High on a welding tractor, bare wire of 2 to 5 mm passes from its coil toward the feed rolls and must be led over the top of a steel mast. The mast is 14.3 mm across and ends in an M8 stud that stands 14 mm above its shoulder. While welding, the wire is at up to 80 V and the mast is not, so the two may never touch. The pull is a few newtons at up to 4 m/min, and 200 pieces are needed a year.

The piece has to guide and insulate at once. Acetal does both, and bare wire slides on it without oil. A turned knob with one cross hole is enough at these few newtons.

The body is 28 mm across and 44 mm high, wider than the mast, with its edges broken by 1.5 mm. An M8 thread, 17 mm deep, goes onto the stud until the knob seats on the mast's shoulder. The eye may then point any way, so the knob is turned back by up to half a turn, or 0.6 mm, to line it up with the wire, which then keeps it from turning.

The eye is a 9 mm hole, 32 mm up. It passes 5 mm wire with 4 mm to spare, so a curl from the coil does not catch. The wire bends over its two mouths and would shave the plastic if they were sharp, so both are rounded by 2 mm. The core hole of the thread ends 20.8 mm up and the eye starts at 27.5 mm, so 6.7 mm of solid plastic stays between wire and stud.

The wall beside the eye is 9.5 mm thick, and above it 7.5 mm. But the pull presses the wire down, so it wears its groove in the floor of the eye, toward the stud, where the 6.7 mm of plastic insulate. The knob must be changed when the groove is 3 mm deep, which leaves 3.7 mm.

CAD program (build123d, mm):

```python
"""Wire eye."""

import math
from build123d import *

X = Vector(1, 0, 0)
Z = Vector(0, 0, 1)
BASE = (Align.CENTER, Align.CENTER, Align.MIN)
CUT = Mode.SUBTRACT
PITCH = {3: 0.5, 4: 0.7, 5: 0.8, 6: 1, 8: 1.25, 10: 1.5, 12: 1.75, 14: 2, 16: 2}
CORE = {3: 2.5, 4: 3.3, 5: 4.2, 6: 5, 8: 6.8, 10: 8.5, 12: 10.2, 14: 12, 16: 14}


def at(point, way=Z, x=None):
    """A place whose z axis points along way."""
    return Location(Plane(origin=point, z_dir=way, x_dir=x))


def outline(*corners):
    """A face on XY through (x, y), or (x, y, radius) where the corner is rounded."""
    ends, edges = [], []
    for before, (x, y, *radius), after in zip(corners[-1:] + corners[:-1], corners, corners[1:] + corners[:1]):
        p = Vector(x, y)
        if not radius or not radius[0]:
            ends.append((p, p))
            continue
        u, v = (Vector(*before[:2]) - p).normalized(), (Vector(*after[:2]) - p).normalized()
        half = math.acos(u.dot(v)) / 2
        a, b = p + u * (radius[0] / math.tan(half)), p + v * (radius[0] / math.tan(half))
        edges.append(Edge.make_three_point_arc(a, p + (u + v).normalized() * (radius[0] / math.sin(half) - radius[0]), b))
        ends.append((a, b))
    edges += [Edge.make_line(a[1], b[0]) for a, b in zip(ends, ends[1:] + ends[:1]) if (a[1] - b[0]).length > 1e-6]
    face = Face(Wire(edges))
    return face if face.normal_at().Z > 0 else -face


def stepped(start, outside, inside=(), edge=0.5):
    """Half the section of a turned piece on XZ, with its edges broken. outside and inside: (diameter, z where it ends), or (diameter, z, diameter there) for a cone."""
    def side(steps):
        z, points = start, []
        for d, to, *cone in steps:
            points += [Vector(d / 2, z), Vector((cone or [d])[0] / 2, to)]
            z = to
        return points
    within = side(inside or [(0, outside[-1][1])])
    ring = side(outside) + within[::-1]
    ring = [p for p, q in zip(ring, ring[1:] + ring[:1]) if (p - q).length > 1e-6]
    corners = []
    for a, p, b in zip(ring[-1:] + ring[:-1], ring, ring[1:] + ring[:1]):
        u, v = (a - p).normalized(), (b - p).normalized()
        broken = edge and p.X > 0 and p not in within[1:-1] and v.cross(u).Z > 0.99 and min((a - p).length, (b - p).length) > 2.8 * edge
        corners += [p + u * edge, p + v * edge] if broken else [p]
    return Plane.XZ * outline(*[(p.X, p.Y) for p in corners])


def bore(spots, way, d, depth, lead=0):
    """Holes from each spot along way, with a 45 degree lead-in."""
    with Locations(*[at(p, way) for p in spots]):
        Cylinder(d / 2, depth, align=BASE, mode=CUT)
        if lead:
            Cone(d / 2 + lead, d / 2, lead, align=BASE, mode=CUT)


def tap(spots, way, d, depth):
    """Blind threads, each with its core hole three pitches deeper."""
    bore(spots, way, d, depth)
    bore(spots, way, CORE[d], depth + 3 * PITCH[d])


with BuildPart() as eye:
    revolve(Rot(0, 0, 90) * stepped(0, [(28, 44)], edge=1.5), Axis.Z)  # turned, so that its seam lies clear of the eye
    tap([(0, 0, 0)], Z, 8, 17)
    bore([(-15, 0, 32)], X, 9, 30)
    fillet(eye.edges().filter_by(lambda e: abs(e.center().X) > 13 and abs(e.center().Z - 32) < 5), 2)  # the wire bends over both mouths

result = eye.part
```
